Belt pulley for a robot's flipper, with a slip clutch inside it. Stations in mm outward from its outer bearing's outer face.

- Bearings 30×42×7 at −7 to 0 and −27 to −20; the pulley must not slide out of them.
- Belt: 8M profile, 12 wide, centred at 9, on 23 teeth. Pull 800 N; torque 20 N m.
- Clutch, entering from the outer end: lining 24×36×1, disc 35.6×2, second lining, plate 36×3 with four dogs 4.8 across at radius 17.7, disc spring 40 across and 2.1 high when fitted with 1890 N, then a cap M42×1.
- The disc's 20 mm hub comes from a motor on the inner side.
- Magnet ring, bore 27, from −32.1 to −30.6.
- The flipper sweeps past at 20.
- The clutch must be adjustable with the belt in place. Mud outside.
- Make 80 a year.

With only 20 mm between bearing and flipper, clutch and belt have to share the same length. I put the clutch inside the toothed head, which ends at 17 and leaves 3 mm to the flipper. The cap faces outward, so the clutch can be set with the belt on.

The part is turned from 6061, head first, then from the back. The head is bored in steps: 36.4 mm for linings and disc, 41 mm for the spring, then the M42 × 1 thread. About 4 mm of metal remains between that thread and the tooth gaps. Four round pockets take the plate's dogs.

The toothed part is 13 mm wide for the 12 mm belt, with a seat at each side for a pressed-on flange.

A hollow 30 mm hub carries both bearings, and a groove for a snap ring inboard of them holds it in. The floor between hub and head is 2 mm thick. The spring's force acts on it about 3.1 mm inside the head's wall and bends it with at most 6 × 1890 × 3.1 / (2π × 18.2 × 2²) = 77 MPa, which 6061 bears easily.

CAD program (build123d, mm):

```python
"""Drive pulley. Its head houses the clutch. Its hub runs in two bearings, which take all of the belt's pull, and a snap ring holds it there.

z points outward, and z = 0 is the head's inner end, at station 1 of the brief. Names ending in _W are stations from the robot's centre plane,
164 more than the brief's. The boss is the bearings' housing.
"""

import math
from collections import namedtuple
from build123d import *

Bearing = namedtuple("Bearing", "bore outside width land")
THIN = Bearing(30, 42, 7, 33)
LEAD_IN = 0.5
SLIP = 0.03
PRESS = 0.02
BELT_PITCH = 8
DRIVE_TEETH = 23
PIVOT_TEETH = 44
PITCH_LINE = 0.69
BELT_GROOVE_R, BELT_TOOTH_DROP, PULLEY_TIP_R = 2.65, 0.9, 1  # groove H8M of ISO 13050
DRIVE_PITCH_R, PIVOT_PITCH_R = (BELT_PITCH * teeth / math.tau for teeth in (DRIVE_TEETH, PIVOT_TEETH))
DRIVE_R = round(DRIVE_PITCH_R - PITCH_LINE, 2)
PULLEY_W = 165
PULLEY_WIDTH = 16
PULLEY_SHOULDER = 47
PULLEY_FLANGE_T = 1.5
CLUTCH_CAP = (42, 1)
BOSS_END_W = 164
BOSS_FLOOR_W = 129
BOSS_BEARING_W = (137, BOSS_END_W - THIN.width)
SNAP_RING, SNAP_GROOVE = (28.8, 33.4, 1.5), 1.6  # SW 30
CLUTCH_D = 20
PULLEY_BORE = (22, 160)
CLUTCH_ROOM, CLUTCH_FLOOR_W, CLUTCH_DISC, LINING = 36.4, 167, (35.6, 2), (24, 36, 1)
PRESSURE_PLATE = (17, 3)
DOGS = 4
DOG_AT_R = 17.7
DOG_POCKET = 5
SENSOR_T, SENSOR_GAP, MAGNET = 2.4, 0.5, (27, 38, 1.5)
MIN_Z = (Align.CENTER, Align.CENTER, Align.MIN)


def profile(*points):
    """A turned section from (diameter, z) or (diameter, z, chamfer), as a list of (radius, z)."""
    plain, section = [Vector(p[0] / 2, p[1]) for p in points], []
    for k, point in enumerate(points):
        ways = [(plain[j] - plain[k]).normalized() * point[2] for j in (k - 1, (k + 1) % len(points))] if len(point) > 2 else [Vector()]
        section += [((plain[k] + way).X, (plain[k] + way).Y) for way in ways]
    return section


def turn_section(section):
    with BuildSketch(Plane.XZ) as sketch:
        Polygon(*section, align=None)
    revolve(sketch.sketch, Axis.Z)


def cut_belt_grooves(radius, teeth, z, width):
    with BuildSketch(Plane.XY.offset(z)) as sketch:
        Circle(radius + BELT_GROOVE_R)
        Circle(radius, mode=Mode.SUBTRACT)
        with PolarLocations(radius - BELT_TOOTH_DROP, teeth):
            Circle(BELT_GROOVE_R)
        fillet(sketch.face().inner_wires()[0].vertices(), PULLEY_TIP_R)
    extrude(sketch.sketch, width, mode=Mode.SUBTRACT)


def cut_groove(inner_r, outer_r, z, width):
    with BuildSketch(Plane.XY.offset(z)) as sketch:
        Circle(outer_r)
        Circle(inner_r, mode=Mode.SUBTRACT)
    extrude(sketch.sketch, width, mode=Mode.SUBTRACT)


def stations(origin, *points):
    """A turned section given at its stations, moved so that origin comes to z = 0."""
    return profile(*((p[0], p[1] - origin, *p[2:]) for p in points))


CLUTCH_DISC_W = CLUTCH_FLOOR_W + LINING[2]
CLUTCH_END_W = CLUTCH_DISC_W + CLUTCH_DISC[1]
PRESSURE_PLATE_W = CLUTCH_END_W + LINING[2]
DISC_SPRING_W = PRESSURE_PLATE_W + PRESSURE_PLATE[1]
MAGNET_W = BOSS_FLOOR_W + SENSOR_T + SENSOR_GAP
PULLEY_END_W, PULLEY_TEETH_WIDTH, FLANGE_SEAT = PULLEY_W + PULLEY_WIDTH, PULLEY_WIDTH - 2 * PULLEY_FLANGE_T, PULLEY_SHOULDER + 4 * PRESS
CLUTCH_CAP_CORE = CLUTCH_CAP[0] - CLUTCH_CAP[1]
PULLEY_THREAD_W = DISC_SPRING_W + 1.2 * CLUTCH_CAP[1]


def pulley_section(threaded=True):
    mouth = [(CLUTCH_CAP[0], PULLEY_END_W), (CLUTCH_CAP[0], PULLEY_THREAD_W), (CLUTCH_CAP_CORE, PULLEY_THREAD_W)] if threaded else [(CLUTCH_CAP_CORE, PULLEY_END_W, LEAD_IN)]
    return stations(
        PULLEY_W, (PULLEY_BORE[0], MAGNET_W, LEAD_IN), (MAGNET[0] - SLIP, MAGNET_W, 0.3), (MAGNET[0] - SLIP, MAGNET_W + MAGNET[2]), (THIN.bore + PRESS / 2, MAGNET_W + MAGNET[2], LEAD_IN),
        (THIN.bore + PRESS / 2, BOSS_END_W), (THIN.land, BOSS_END_W), (THIN.land, PULLEY_W), (FLANGE_SEAT, PULLEY_W, 0.3), (FLANGE_SEAT, PULLEY_W + PULLEY_FLANGE_T),
        (2 * DRIVE_R, PULLEY_W + PULLEY_FLANGE_T), (2 * DRIVE_R, PULLEY_END_W - PULLEY_FLANGE_T), (FLANGE_SEAT, PULLEY_END_W - PULLEY_FLANGE_T), (FLANGE_SEAT, PULLEY_END_W, 0.3), *mouth,
        (CLUTCH_CAP_CORE, DISC_SPRING_W), (CLUTCH_ROOM, DISC_SPRING_W, 0.3), (CLUTCH_ROOM, CLUTCH_FLOOR_W), (CLUTCH_D + 0.2, CLUTCH_FLOOR_W, LEAD_IN), (CLUTCH_D + 0.2, PULLEY_BORE[1]), PULLEY_BORE,
    )


with BuildPart() as pulley:
    turn_section(pulley_section())
    cut_groove(SNAP_RING[0] / 2, THIN.land / 2, BOSS_BEARING_W[0] - SNAP_GROOVE - PULLEY_W, SNAP_GROOVE)
    cut_belt_grooves(DRIVE_R, DRIVE_TEETH, PULLEY_FLANGE_T, PULLEY_TEETH_WIDTH)
    with Locations((0, 0, CLUTCH_END_W - PULLEY_W)), PolarLocations(DOG_AT_R, DOGS):
        Cylinder(DOG_POCKET / 2, DISC_SPRING_W - CLUTCH_END_W, align=MIN_Z, mode=Mode.SUBTRACT)

result = pulley.part
```
